On a telescopic mast, each lifting rope ends at an anchor on the outer flat of a hexagonal post. With that flat and its centre line as datum, the post has a groove 10.4 mm wide and 5 mm deep, and an M10 cross thread on the centre line. The next post's face is 20 mm out. The rope's M6 stud runs parallel to the post, 10 mm out and 12 mm to one side, and needs a nut at each end. On alternate sections it lies on the other side. The rope pulls 1.4 kN, or 2.1 kN if the winch drives the mast against its upper stop. That stop is a block 10 mm wide, on the centre line from 5 to 20 mm out, which meets the anchor's end. Yearly need: 1,800.

The stud's hole, the post's groove and the stop all run lengthwise, so one extruded section can serve them, and 1,800 a year justifies a die. It is 6063-T6, sawn to 30 mm.

The rope pulls 12 mm beside the fixing screw and tries to turn the anchor with 2.1 × 12 = 25 Nm. One screw alone would let it swing. A tongue 10 mm wide and 4 mm deep lies in the post's groove and takes that twist.

The body is 17.5 mm thick, which leaves 2.5 mm to the next post, so the M10 screw is countersunk. It also gives the stop block a bearing face of 12.5 × 10 mm. The body reaches 18 mm to the rope's side and 13 mm to the other.

The stud's 6.4 mm hole runs right through. Turned upside down, the same piece puts the rope on the other side, so one part serves every section.

The model, in CadQuery:

```python
"""Rope anchor. Holds a rope's terminal between two nuts, beside the post's groove, where a spanner reaches them through the open lattice that joins the mast's posts"""

import cadquery as cq

CLEAR = {3: 3.4, 4: 4.5, 5: 5.5, 6: 6.6, 8: 9, 10: 11}
SUNK_HEAD = {3: 6.72, 4: 8.96, 5: 11.2, 6: 13.44, 8: 17.92, 10: 22.4}
NEST = 48
POST_AF = 28
SLIDER_W = 10
ANCHOR_LEN, ANCHOR_T, ANCHOR_SIDES, ANCHOR_TONGUE = 30, 17.5, (-13, 18), 4
ROPE_SIDE = 12
TERMINAL_HOLE = 6.4

ANCHOR_ROPE = ((NEST - POST_AF) / 2, ROPE_SIDE)


def anchor_section():
    """Its tongue lies in the post's groove and takes the rope's twist."""
    (near, far), tongue = ANCHOR_SIDES, SLIDER_W / 2
    return cq.Workplane("XY").polyline([
        (-ANCHOR_TONGUE, -tongue), (0, -tongue), (0, near), (ANCHOR_T, near),
        (ANCHOR_T, far), (0, far), (0, tongue), (-ANCHOR_TONGUE, tongue),
    ]).close()


result = (
    anchor_section()
    .extrude(ANCHOR_LEN / 2, both=True)
    .edges("|Z").fillet(0.4)
    .faces(">X").workplane(origin=(0, 0, 0))
    .cskHole(CLEAR[10], SUNK_HEAD[10], 90)
    .faces(">Z").workplane(origin=(*ANCHOR_ROPE, 0))
    .hole(TERMINAL_HOLE)
)
```
